The supply cord of a steel rack power strip enters at its top end. This part closes that end and anchors the cord's gland. Datum: top end, centre line, front face; depths run rearward, mm.

- Channel: 51.2 wide inside, rear wall's inner face 42.8 deep. Over the top 22 its sides are cut away forward of 15.2 deep.
- Cover: inner front face 1 deep, sides 54 apart inside.
- M3 screws come through the cover's sides 14 below the top, 9 deep, and through the rear wall at x ±18, 14 below the top.
- Gland: PG21, thread 28.3 across, axis 22.1 deep. Its locknut is 36 across flats and 7 thick.
- The gland must tighten from outside with one spanner.
- Pull on the cord: 156 N.
- Sheet parts are powder coated and bonded to earth.
- 20,000 a year.

The cord's pull has to reach both halves of the housing, so the cap is screwed to both. I make it from 1.5 mm galvanised steel in a progressive die. A rear flange, 46 mm wide and 20 mm long, takes two screws from behind. Two side wings, 12 mm wide and 53.6 mm across, fill the cut-away in the channel's sides and take the cover's screws. Shared evenly, 156 N is 39 N a screw. The cap has no earth stud of its own, so its bond runs through these screws and is to be tested. Extruded collars lengthen each thread to 2.6 mm.

The gland hole is 28.6 mm. The rear flange also holds the locknut: its inner face lies 19.2 mm from the gland's axis, while the nut measures 18 mm to a flat and 20.8 mm to a corner. The nut fits but cannot turn, so one spanner outside is enough.

The plate is 50.8 mm wide, 0.2 mm clear of the channel on each side. A 1.5 mm relief parts it from the wings, so that these can be folded.

The part in FreeCAD (millimetres):

```python
"""Top cap. The origin is on the gland's axis at the top end, 22.1 behind the front face; y points to the front, z up."""

import FreeCAD as App
import Part
from FreeCAD import Vector

WIDTH = 56
DEPTH = 44
T = 1  # galvanised sheet
CHANNEL_T = 1.2
PLAY = 0.2  # between nested sheets, for the powder coat
CHANNEL_W = PLATE_W = WIDTH - 2 * (T + PLAY)
SCREW = 3
COLLAR = 1.1
SIDE_SCREW_DEPTH = 9
SIDES = (-1, 1)
CAP_W, CAP_DEEP = CHANNEL_W - 2 * (CHANNEL_T + PLAY), DEPTH - T - CHANNEL_T - 2 * PLAY
CAP_T, CAP_R, CAP_CORNER = 1.5, 1.5, 3.7  # thicker, for a pull on the cord
CAP_FLANGE_W, CAP_FLANGE_L, CAP_WING_W = 46, 20, 12
CAP_SCREW_X, CAP_SCREW_IN = 18, 14
MIDDLE = CHANNEL_T - DEPTH + CAP_DEEP / 2
CAP_WING_Y = -MIDDLE - SIDE_SCREW_DEPTH


def block(width, depth, height):
    """A block with the middle of its top on the origin."""
    return Part.makeBox(width, depth, height, Vector(-width / 2, -depth / 2, -height))


def fillet_at(shape, radius, middles):
    """Fillets the edges that have their middles at the given points."""
    edges = [e for e in shape.Edges if any(e.CenterOfMass.distanceToPoint(m) < 1e-4 for m in middles)]
    return shape.makeFillet(radius, edges)


def on_sides(width, y, depth):
    """Places on both side walls, each a point and the direction outward."""
    return [(Vector(s * width / 2, y, -depth), Vector(s, 0, 0)) for s in SIDES]


def tapped_collars(part, places, t):
    for point, outward in places:
        inward = outward * -1
        part = part.fuse(Part.makeCylinder((SCREW + t) / 2, t + COLLAR, point, inward))
        part = part.cut(Part.makeCylinder(SCREW / 2, t + COLLAR, point, inward))
    return part


# the top sheet with the flange bent down from it
bend = [Vector(0, -CAP_DEEP / 2, 0)]
flange = block(CAP_FLANGE_W, CAP_DEEP, CAP_FLANGE_L)
cap = fillet_at(flange, CAP_R + CAP_T, bend).cut(
    fillet_at(flange, CAP_R, bend).translated(Vector(0, CAP_T, -CAP_T))
)

# the cap fills the channel's whole width up to the wings' relief
fill = CAP_CORNER - CAP_DEEP / 2, CAP_WING_Y - CAP_WING_W / 2 - CAP_T
cap = cap.fuse(block(CAP_W, fill[1] - fill[0], CAP_T).translated(Vector(0, sum(fill) / 2, 0)))
cap = tapped_collars(
    cap,
    [(Vector(s * CAP_SCREW_X, -CAP_DEEP / 2, -CAP_SCREW_IN), Vector(0, -1, 0)) for s in SIDES],
    CAP_T,
)

# the wings, bent down at both sides
inner_w = PLATE_W - 2 * CAP_T
wings = fillet_at(
    block(PLATE_W, CAP_WING_W, CAP_FLANGE_L),
    CAP_R + CAP_T,
    [Vector(s * PLATE_W / 2, 0, 0) for s in SIDES],
).cut(
    fillet_at(
        block(inner_w, CAP_WING_W, CAP_FLANGE_L),
        CAP_R,
        [Vector(s * inner_w / 2, 0, 0) for s in SIDES],
    ).translated(Vector(0, 0, -CAP_T))
)
cap = cap.fuse(wings.translated(Vector(0, CAP_WING_Y, 0)))
cap = tapped_collars(cap, on_sides(PLATE_W, CAP_WING_Y, CAP_SCREW_IN), CAP_T)
cap = cap.cut(Part.makeCylinder(GLAND_HOLE / 2, CAP_T, Vector(0, 0, -CAP_T))) if False else cap.cut(
    Part.makeCylinder(28.6 / 2, CAP_T, Vector(0, 0, -CAP_T))
)

result = cap.removeSplitter()
Part.show(result)
```
